Under a cassette lid, this part carries a knob and two sliding racks and takes the lid's spring load of 10 N from each of four pegs, at its side edges and y = ±42. Measured from the knob's axis and the sliding face, the racks are 4 mm thick with arms between 10.25 and 17 mm off the axis, one each side; the knob has a 7.3 mm bore, 13.7 mm high under its washer and widening to 7.6 mm at the sliding face, turns 30 degrees, and carries a sprung 4 mm ball at radius 22 and two lugs, 6 x 3 mm, at radius 24.5, which press with 20 N. The lid is 144 x 180 mm with screw bosses at (±62, ±55) and (±19, ±27), and 10 mm springs pass at (±38, ±32). Its inside has to be rinsed and dry quickly after buffer and ethanol; 3,000 a year.

One moulding can hold every moving part of the lock in place, so the guides, stops and pivot all stand on a 2 mm plate of glass-filled PBT.

The plate is 143.6 x 122 mm. It is shorter than the lid, so both ends stay open for rinsing, and two slots of 22 x 10 mm help it drain. Holes of 12 mm clear the springs.

Rails 1.4 mm thick and 3 mm high guide each rack arm with 0.15 mm of play a side and keep it in mesh. The spigot is 7 mm across at its tip, 7.3 mm at its foot and 14 mm high, so the washer clamps on it and leaves the knob 0.3 mm free. Blocks stop the lugs after 30 degrees, and the ball drops into 3 mm holes at both ends of its track.

A peg's 10 N acts 16 mm from the nearest screw. Over a 12 mm strip that is 160 / (12 x 2² / 6) = 20 MPa, well within the material's strength.

CAD program (CadQuery, mm):

```python
"""Lock plate."""

from math import cos, radians, sin, tan
import cadquery as cq

DRAFT = 1
LEAST_DRAFT = 0.6
PILOT_3 = 2.4
LID_W = 144
LOCK_L = 122
LOCK_Z = 26
LOCK_T = 2
POSTS = [(x, y) for x in (-38, 38) for y in (-32, 32)]  # where the lid's springs pass
LOCK_SCREWS = [(i * x, j * y) for x, y in ((62, 55), (19, 27)) for i in (-1, 1) for j in (-1, 1)]
TEETH = 18
MODULE = 1
TURN = 30
PITCH_R = TEETH * MODULE / 2
RACK_ROOT = PITCH_R + 1.25 * MODULE
RACK_BACK = 17
SPIGOT_D = 7
SPIGOT_Z = 40
SPIGOT_CORE = 5
STOP_R = 24.5
STOP = (6, 3)
DETENT_R = 22
DIMPLE = 3
TRACK_H = 3
DIMPLES = [(DETENT_R * cos(radians(TURN / 2)), s * DETENT_R * sin(radians(TURN / 2))) for s in (-1, 1)]  # locked, open
LID_SPRING = (10, 0.8)


def peg(d, z0, z1, draft=LEAST_DRAFT):
    """A drafted boss or core pin that stands on z0 and is d across at its tip, z1."""
    h = abs(z1 - z0)
    return cq.Workplane(obj=cq.Solid.makeCone(
        d / 2 + h * tan(radians(draft)), d / 2, h, cq.Vector(0, 0, z0), cq.Vector(0, 0, z1 - z0)
    ))


def bore(d, mouth, end):
    """A cored hole that narrows from its mouth, d across at half its depth."""
    return peg(d - abs(end - mouth) * tan(radians(LEAST_DRAFT)), mouth, end)


p = (
    cq.Workplane("XY")
    .rect(LID_W - 0.4, LOCK_L)  # the lid's ends stay open below, to be rinsed through and to dry
    .extrude(-LOCK_T)
    .edges("|Z")
    .fillet(5)
    .rarray(88, 1, 2, 1)
    .slot2D(22, 10)
    .cutBlind(-LOCK_T)
)
for places, d in ((POSTS, LID_SPRING[0] + 2), (LOCK_SCREWS, 3.3)):
    p = p.pushPoints(places).circle(d / 2).cutBlind(-LOCK_T)

for y, length in ((RACK_BACK + 0.85, 68), (RACK_ROOT - 0.85, 28)):  # a channel guides each rack and keeps it in mesh
    x = 55 - length / 2
    p = p.union(cq.Workplane("XY").pushPoints([(x, y), (-x, -y)]).rect(length, 1.4).extrude(TRACK_H))

for s in (-1, 1):  # stops for the knob's lugs, which spare the teeth
    stop = cq.Workplane("XY").center(STOP_R, s * STOP[1]).rect(*STOP).extrude(TRACK_H)
    for angle in (90, 270):
        p = p.union(stop.rotate((0, 0, 0), (0, 0, 1), angle + s * TURN / 2))

# the detent's track
track = cq.Workplane("XY").center(DIMPLES[0][0], 0).rect(6, 18).extrude(TRACK_H).edges("|Z").fillet(2)
dimples = (
    cq.Workplane("XY", origin=(0, 0, -LOCK_T))
    .pushPoints(DIMPLES)
    .circle(DIMPLE / 2)
    .extrude(LOCK_T + TRACK_H)
)
slot = cq.Workplane("XY", origin=(DIMPLES[0][0], 0, -LOCK_T)).rect(3, 6).extrude(LOCK_T + 1, taper=DRAFT)

result = (
    p.union(track)
    .cut(dimples)
    .union(peg(SPIGOT_D, 0, SPIGOT_Z - LOCK_Z))
    .cut(bore(PILOT_3, SPIGOT_Z - LOCK_Z, SPIGOT_CORE))
    .cut(bore(3.4, -LOCK_T, SPIGOT_CORE))
    .cut(slot)
)
```
